The right-hand outer skin of a mobile cabinet has to let a small tray slide out through it just under the worktop. Measured from the skin's front edge, it is 481 mm long, and it stands 699 mm high on the base. The tray's face is 334 mm long and 50 mm high, centred 236 mm behind that edge, with its top 3 mm below the skin's top. A separate border frames the face with 2 mm gaps. Its 1 mm thick sill starts 55 mm below the top and runs inward, and its rim covers the skin for 6 mm at each end and down to 61 mm. The back's edge lies 20 mm inside the outer surface and must be lapped from behind. The inner wall's far face also lies 20 mm inside that surface, and the skin must close the hollow between them at the front. Disinfectant is used daily, and the hollow behind the skin is hard to coat. Yearly need: 600.

The opening for the tray governs this piece; the rest is a plain cover. It is 0.8 mm galvanised steel, since coating hardly reaches its inner face, and is laser cut, folded and powder coated after welding.

The notch is 338 mm long, which gives the face its 2 mm at each end. It is 57 mm deep: the sill's metal ends at 56 mm, so 1 mm is left for its fold. The border still covers 4 mm of skin below the notch and 6 mm at each end, which hides the cut edges and gives room for tack welds.

The notch is open at the top, so this edge has no flange. The front fold is 20 mm deep and closes the hollow; the rear one is 34 mm and laps the back by 14 mm.

CAD program (OpenSCAD, mm):

```openscad
// Right side.
//
// x = 0 lies 19 mm before the skin's front edge, y = 0 on its outer surface
// and z = 0 at half its height.

$fn = 96;

DEPTH = 500;
THIN = 0.8;
SHEET = 1;
LAP = 14;
FRONTS = [60, 107, 107, 117, 117, 170];
FRONT_T = 18;
GAP = 3;
WALL = 20;
BODY_X = FRONT_T + 1;
BODY_H = sum(FRONTS) + 7 * GAP;
FACE_X = 255;
FACE_L = 334;
FACE_H = 50;
FACE_GAP = 2;
NOTCH_L = FACE_L + 2 * FACE_GAP;
NOTCH_H = GAP + FACE_H + FACE_GAP;
eps = 0.01;

function sum(v, i = 0) = i < len(v) ? v[i] + sum(v, i + 1) : 0;

function arc(c, r, from, to, n = $fn / 4) =
    [for (i = [0:n]) let (a = from + (to - from) * i / n) c + r * [cos(a), sin(a)]];

// Sheet folded square with an inside radius of THIN, centred on the XY plane.
module outer_skin() {
    front = [BODY_X + 2 * THIN, 2 * THIN];
    back = [DEPTH - 2 * THIN, 2 * THIN];

    linear_extrude(BODY_H, center = true)
        polygon(concat(
            [[BODY_X, WALL]],
            arc(front, 2 * THIN, 180, 270),
            arc(back, 2 * THIN, 270, 360),
            [[DEPTH, WALL + LAP], [DEPTH - THIN, WALL + LAP]],
            arc(back, THIN, 360, 270),
            arc(front, THIN, 270, 180),
            [[BODY_X + THIN, WALL]]
        ));
}

module notch() {
    translate([FACE_X, THIN / 2, BODY_H / 2])
        cube([NOTCH_L, THIN + 2 * eps, 2 * (NOTCH_H + 2 * SHEET)], center = true);
}

module side() {
    difference() {
        outer_skin();
        notch();
    }
}

side();
```
